The right-hand fuse of our switch feeds its cable through this conductor: 125 A, at no more than about 4.3 A/mm². The cable comes up from below and passes behind the jaw, so the conductor has to clear it.

Take sizes from the middle (to the right), the lower end (up) and the board's face (forward).

Jaw: 11.75 right, 21.25 up, on a front face 28.3 forward; 8 mm high. A spring round jaw and conductor is 10.8 mm wide inside and 6 mm high.

Terminal frame: 15.3 right, 37.8 up; 12 mm high, 10.4 mm wide inside, slipped on from above. It presses the cable against the conductor's rear face, which must be 12.7 forward. An M6 screw pushes on the front with about 3.9 kN.

Phase wall: from 7 to 8.3 right. It reaches 18.7 forward, and 28.6 forward from 30.2 up.

Seats in the base: at the lower end a rib, 11.75 right and 1.5 mm wide, stands below the conductor up to 15.4 up, and behind it, 25.3 forward, up to 18 up. At the upper end a ledge 12.7 forward lies behind it from 44 up, and a wall closes the way from 45 up.

Fuses and cable warm the place; the terminal may rise 70 K. One a switch, 40,000 a year.

The jaw stands in front of the incoming cable and the terminal lies above it, 12.6 mm further back. A strip with two right-angle bends does this: up the front as the jaw's pad, rearward to the cable at 28.3 mm height, then up into the terminal.

Jaw and terminal are also 3.55 mm apart sideways. I let the crossing piece take that up. Its front part is 13.45 mm wide and covers both; from 19 mm depth rearward only the 9.8 mm of the tail remain, because the phase wall stands beside it.

At 3 mm thickness the tail has 29.4 mm², 4.3 A/mm², and fits the 10.4 mm frame. The pad is 10 mm wide, which lets the jaw's spring pass. The tail ends 1.2 mm above the frame.

Hard ETP copper carries the current and the screw's pressure. A progressive die cuts both outlines and makes the bends, with 2.4 mm inside radii. Silver follows after the jaw is welded on.

CAD program (CadQuery, mm):

```python
"""Load track right. X runs forward from the board's face, Y up from the lower end; right of the middle is -Z."""

import cadquery as cq

WIDTH = 49.5
HEIGHT = 174.5
HALF = WIDTH / 2
FUSE_X = 11.75
LOWER_Z = 54
LOWER_BLADE = 38.3
CLIPS_APART = 57.5
RIM_D = 56.5
TRACK_T = 3
TRACK_R = 2.4
JAW_W = 8
JAW_DROP = 10
PAD = 10
HIGH = LOWER_BLADE - JAW_DROP
JAW_OUT = (CLIPS_APART + JAW_W) / 2
CLIP_W = 6
RISER_D = 19
TRACK_END = 15.5
TERMINAL_X = 15.3
TERMINAL_Z = 37.8
FRAME_L = 12
FRAME_T = 1.6
MOUTH = 10.3
TAIL = 9.8
SKIN = 0.8
FLOOR_D = SKIN + FRAME_T
TAIL_D = FLOOR_D + MOUTH + TRACK_T / 2

CLIP_IN = JAW_OUT - CLIP_W / 2 - 0.1
STEP_Z = 28.3
LOAD_HIGH = HIGH - TRACK_T / 2
LOAD_END = TERMINAL_Z + FRAME_L / 2 + 1.2


def corners(*points):
    """Selects the edges nearest to two points."""
    a, b = points
    return cq.selectors.NearestToPointSelector(a) + cq.selectors.NearestToPointSelector(b)


def strip(w0, w1):
    """A bent strip with its centre line in XY and its width along Z."""
    t = TRACK_T / 2
    mid = (w0 + w1) / 2
    inner = corners((LOAD_HIGH - t, STEP_Z - t, mid), (TAIL_D + t, STEP_Z + t, mid))
    outer = corners((LOAD_HIGH + t, STEP_Z + t, mid), (TAIL_D - t, STEP_Z - t, mid))
    return (
        cq.Workplane("XY")
        .workplane(offset=w0)
        .polyline([
            (LOAD_HIGH - t, TRACK_END),
            (LOAD_HIGH + t, TRACK_END),
            (LOAD_HIGH + t, STEP_Z + t),
            (TAIL_D + t, STEP_Z + t),
            (TAIL_D + t, LOAD_END),
            (TAIL_D - t, LOAD_END),
            (TAIL_D - t, STEP_Z - t),
            (LOAD_HIGH - t, STEP_Z - t),
        ])
        .close()
        .extrude(w1 - w0)
        .edges("|Z").edges(inner).fillet(TRACK_R)
        .edges("|Z").edges(outer).fillet(TRACK_R + TRACK_T)
    )


def notch(d0, d1, z0, z1, w0, w1):
    return (
        cq.Workplane("XY")
        .box(d1 - d0, z1 - z0, w1 - w0, centered=False)
        .translate((d0, z0, w0))
    )


def make_load_track_left():
    return (
        strip(FUSE_X - PAD / 2, TERMINAL_X + TAIL / 2)
        .cut(notch(0, RIM_D, 0, LOWER_Z - CLIP_IN, FUSE_X + PAD / 2, HALF))
        .cut(notch(0, RISER_D, 0, HEIGHT, 0, TERMINAL_X - TAIL / 2))
    )


result = make_load_track_left().mirror("XY")
```
